A drone's motor turns its propeller below it. One rotating part joins magnet ring, shaft and propeller hub.

Datum in mm: motor axis, z 0 at the magnet ring's lower face, z upward.
- Magnet ring: bore 64.6, outside 67. Its magnets begin at z 2.5 and reach in to ⌀60.7.
- Fixed windings end at z 1, within ⌀57.
- Shaft: ⌀8.03 seat below z 0, with a ⌀10.4 collar above it that takes the lift.
- Propeller hub: flat face at z -5, two M3 screws at (0,±9), centred by the shaft's end.
- Lift 47 N upward, torque 1.5 N m peak, up to 5,000 rpm.
- Cooling air must pass, and rain must drain.
- -20 to 50 °C, outdoors.
- 200 a year.

Balance at 5,000 rpm asks for one turning axis, so bore, spigot and hub face are turned from 6061 aluminium. The vents and threads are milled afterwards.

A 3 mm plate spans the 67 mm. In the middle a 30 mm boss adds 2 mm, so the M3 threads and the shaft's bore are 5 mm long. The bore is 8.00 mm for the 8.03 mm shaft, a press fit. Lift pushes the plate against the shaft's collar, so the press fit doesn't carry it.

A spigot of 64.55 mm, 2 mm high, centres the magnet ring and ends below the magnets. On its roughly 345 mm² of side face, 1.5 N m makes a bond stress of about 0.13 MPa.

Six 13 mm holes on a 23 mm radius let air in and water out, with 10 mm wide spokes between them.

The model, in FreeCAD:

```python
"""Motor bell. The magnet ring's lower face, z 0 in the brief, is at z -20 here."""

import FreeCAD as App
import Part
from FreeCAD import Vector

MOTOR_D = 67
BEARING_688 = (8, 16, 5)
YOKE_BORE, YOKE_Z, BELL_Z, BELL_BOSS_Z = 64.6, (-20, -5.6), -23, -25
BELL_VENT_R = 23
BELL_VENTS = 6
HUB_SCREWS = [(0, -9), (0, 9)]
Z = Vector(0, 0, 1)


def drill(at, way, d, depth):
    return Part.makeCylinder(d / 2, depth, Vector(*at), way)


def steps(start, *rows, inside=False, edge=0.3):
    """The (diameter, z) outline of a turned face from rows of (diameter, z where it ends), with its outer corners chamfered."""
    out, back = [], 2 * edge * (1 if inside else -1)
    for k, (d, end) in enumerate(rows):
        proud = [not 0 <= n < len(rows) or (rows[n][0] - d) * back > 4 * edge * edge for n in (k - 1, k + 1)]
        out += [(d + back, start), (d, start + edge)] if proud[0] else [(d, start)]
        out += [(d, end - edge), (d + back, end)] if proud[1] else [(d, end)]
        start = end
    return out


def half_section(outside, inside):
    points = [Vector(d / 2, 0, z) for d, z in outside + inside[::-1]]
    return Part.Face(Part.makePolygon(points + points[:1]))


BELL_OUTSIDE = [(29.4, BELL_BOSS_Z), (30, BELL_BOSS_Z + 0.3), (30, BELL_Z), (MOTOR_D - 3, BELL_Z), (MOTOR_D, BELL_Z + 1.5), (MOTOR_D, YOKE_Z[0]),
                (YOKE_BORE - 0.05, YOKE_Z[0]), (YOKE_BORE - 0.05, YOKE_Z[0] + 1.7), (YOKE_BORE - 0.65, YOKE_Z[0] + 2)]
BELL_INSIDE = steps(BELL_BOSS_Z, (BEARING_688[0], YOKE_Z[0]), (YOKE_BORE - 3, YOKE_Z[0] + 2), inside=True)

bell = half_section(BELL_OUTSIDE, BELL_INSIDE).revolve(Vector(0, 0, 0), Z, 360)

vent = Part.makeCylinder(6.5, YOKE_Z[0] - BELL_Z, Vector(BELL_VENT_R, 0, BELL_Z))
cuts = [vent.rotated(Vector(0, 0, 0), Z, k * 360 / BELL_VENTS) for k in range(BELL_VENTS)]
for x, y in HUB_SCREWS:
    cuts.append(drill((x, y, BELL_BOSS_Z), Z, 3, YOKE_Z[0] - BELL_BOSS_Z))

result = bell.cut(cuts)
Part.show(result)
```
